Needed: the rear wall of a small air cylinder, 500 a year. The hollow tail of the piston rod passes through it. Heights in mm run forward from the cylinder's rear face.
- Cylinder bore: 30 up to 2.5, 28 up to 6.7, then 26 H8 up to 17, with a lead-in for the seal from 26.7 at 6.7 to 26 at 7.7. Air enters at 16.
- A DIN 472 ring, 28 × 1.2, sits in a groove from 3.9 to 5.2 and holds the cover.
- Rod tail: 7.97 diameter, slides 6.3. The rod is guided elsewhere. At the front of its stroke the tail ends at 9.0, full diameter from 9.7.
- Piston: its flat rear face must stop at 13.7 on a rubber ring, 20 outside, 13.5 inside, 1 thick, that this part carries. The stop takes 264 N.
- 7 bar in use, 10.5 bar proof, 5 to 60 °C. Both leak paths have to be sealed.
- Removable from the rear.

The cover takes π/4 × (26² − 8²) × 1.05 = 505 N at proof pressure and guides nothing, so aluminium 6061-T6 is enough. It is turned from bar, with spigot, bore and both glands in one chucking, then faced, drilled and tapped from the rear, and anodised.

The flange is 1.5 mm thick, from the step at 6.7 to the ring groove's front wall at 5.2. The spigot, 0.03 mm under the 26 bore, runs on to 12.7, where the 1 mm rubber sits. A boss of 14 mm stretches the rubber's 13.5 mm hole and holds it without glue. At 0.6 mm it is lower than the rubber, so the piston doesn't strike metal first.

The bore is 8.3 mm, which clears the tail, because a second bearing would fight the rod's own. The tail's seal sits at 10.8, where the tail still fills it at the front of the stroke. It has 10% squeeze, the fixed one 20%.

The cover is pulled out to the rear by two screws. With the ring off, its rear face lies 5.2 mm deep and the fixed seal grips it, so a puller would find no hold on a plain face. That face therefore has two M3 threads, opposite each other at 8.5 mm from the axis, 4 mm deep in holes drilled 5 mm deep. They stay blind and leave over 1.6 mm of metal to both glands and to the front face.

The model, in build123d:

```python
"""Rear cover."""

from build123d import *

EDGE = 0.3  # broken edges
REAR_D, REAR_Z = 28, 6.7  # takes the rear cover's flange
CLIP_Z = 3.9
CLIP_GROOVE_W = 1.3
MOUTH_D = 26
BORE_D = 25
NOSE_D = 22
ROD_ARM = 9
JAW_ARM = 10
JAW_STROKE = 7
STROKE = JAW_STROKE * ROD_ARM / JAW_ARM
ROD_D = 12
TAIL_D = 8
ROD_PLAY = 0.03
PISTON_REAR = 20
PISTON_SEAL_Z = 30
JOINT_SEAL_Z = 30.6
BUMPER_T = 1
BUMPER_SEAT_D = 14
BUMPER_SEAT_H = 0.6
FLANGE_PLAY, SPIGOT_FIT = 0.15, 0.03
ROD_SEAL_Z = 36.8
NOSE_SEAL_Z = 39.6
COVER_SEAL_Z, TAIL_SEAL_Z, TAIL_BORE = 9.5, 10.8, 8.3
PULL_THREAD, PULL_DRILL, PULL_R = 3, 2.5, 8.5  # two M3 in the rear face, to pull the cover out by
PULL_TAPPED, PULL_DRILLED, PULL_POINT = 4, 5, 0.75  # blind; the drill's point comes on top
REAR_STOP_Z = PISTON_REAR - BUMPER_T - STROKE
COVER_Z = CLIP_Z + CLIP_GROOVE_W
SLIDING, STATIC = 0.1, 0.2
PISTON_SEAL, ROD_SEAL, TAIL_SEAL = (21, 2, SLIDING), (12, 1.5, SLIDING), (8, 1.5, SLIDING)
ROD_COVER_SEAL, REAR_COVER_SEAL, JOINT_SEAL = (19, 1.5, STATIC), (23, 1.5, STATIC), (12, 1, STATIC)
GLAND_W = {1: 1.3, 1.5: 2, 2: 2.65}


def half_section(*corners):
    """Half of a turned section, from (diameter, height) corners."""
    with BuildSketch(Plane.XZ) as section:
        Polygon(*[(d / 2, z) for d, z in corners], align=None)
    return section.sketch


def gland(face_d, z, seal, way):
    """Corners of the groove for a seal that bears on the diameter face_d; way is -1 in a shaft and 1 in a bore."""
    _, cord, squeeze = seal
    depth, width = cord * (1 - squeeze), GLAND_W[cord]
    root, mouth = face_d + 2 * way * depth, face_d - way
    return (mouth, z - width / 2), (root, z - width / 2), (root, z + width / 2), (mouth, z + width / 2)


GLANDS = {"piston": gland(BORE_D, PISTON_SEAL_Z, PISTON_SEAL, -1), "joint": gland(ROD_D - ROD_PLAY, JOINT_SEAL_Z, JOINT_SEAL, 1),
          "rod": gland(ROD_D - ROD_PLAY, ROD_SEAL_Z, ROD_SEAL, 1), "nose": gland(NOSE_D, NOSE_SEAL_Z, ROD_COVER_SEAL, -1),
          "tail": gland(TAIL_D - ROD_PLAY, TAIL_SEAL_Z, TAIL_SEAL, 1), "rear": gland(MOUTH_D, COVER_SEAL_Z, REAR_COVER_SEAL, -1)}


def rear_cover_outside():
    """The rear cover's outside from the bumper's seat to its outer face."""
    spigot, flange = MOUTH_D - SPIGOT_FIT, REAR_D - FLANGE_PLAY
    return [(BUMPER_SEAT_D, REAR_STOP_Z + BUMPER_SEAT_H), (BUMPER_SEAT_D, REAR_STOP_Z), (spigot - 2 * EDGE, REAR_STOP_Z), (spigot, REAR_STOP_Z - EDGE),
            (spigot, REAR_Z), (flange, REAR_Z), (flange, COVER_Z)]


def rear_cover_bore():
    top = REAR_STOP_Z + BUMPER_SEAT_H
    return [(TAIL_BORE + 2 * EDGE, top), (TAIL_BORE, top - EDGE), (TAIL_BORE, COVER_Z)]


with BuildPart() as pull_hole:
    revolve(half_section((0, 0), (PULL_THREAD, 0), (PULL_THREAD, PULL_TAPPED), (PULL_DRILL, PULL_TAPPED), (PULL_DRILL, PULL_DRILLED),
                         (0, PULL_DRILLED + PULL_POINT)), Axis.Z)

with BuildPart() as cover:
    revolve(half_section(*rear_cover_outside(), *rear_cover_bore()[::-1]), Axis.Z)
    for name in ("rear", "tail"):
        revolve(half_section(*GLANDS[name]), Axis.Z, mode=Mode.SUBTRACT)
    # threads for pulling the cover out
    with Locations((0, 0, COVER_Z)), PolarLocations(PULL_R, 2):
        add(pull_hole.part, mode=Mode.SUBTRACT)

result = cover.part
```
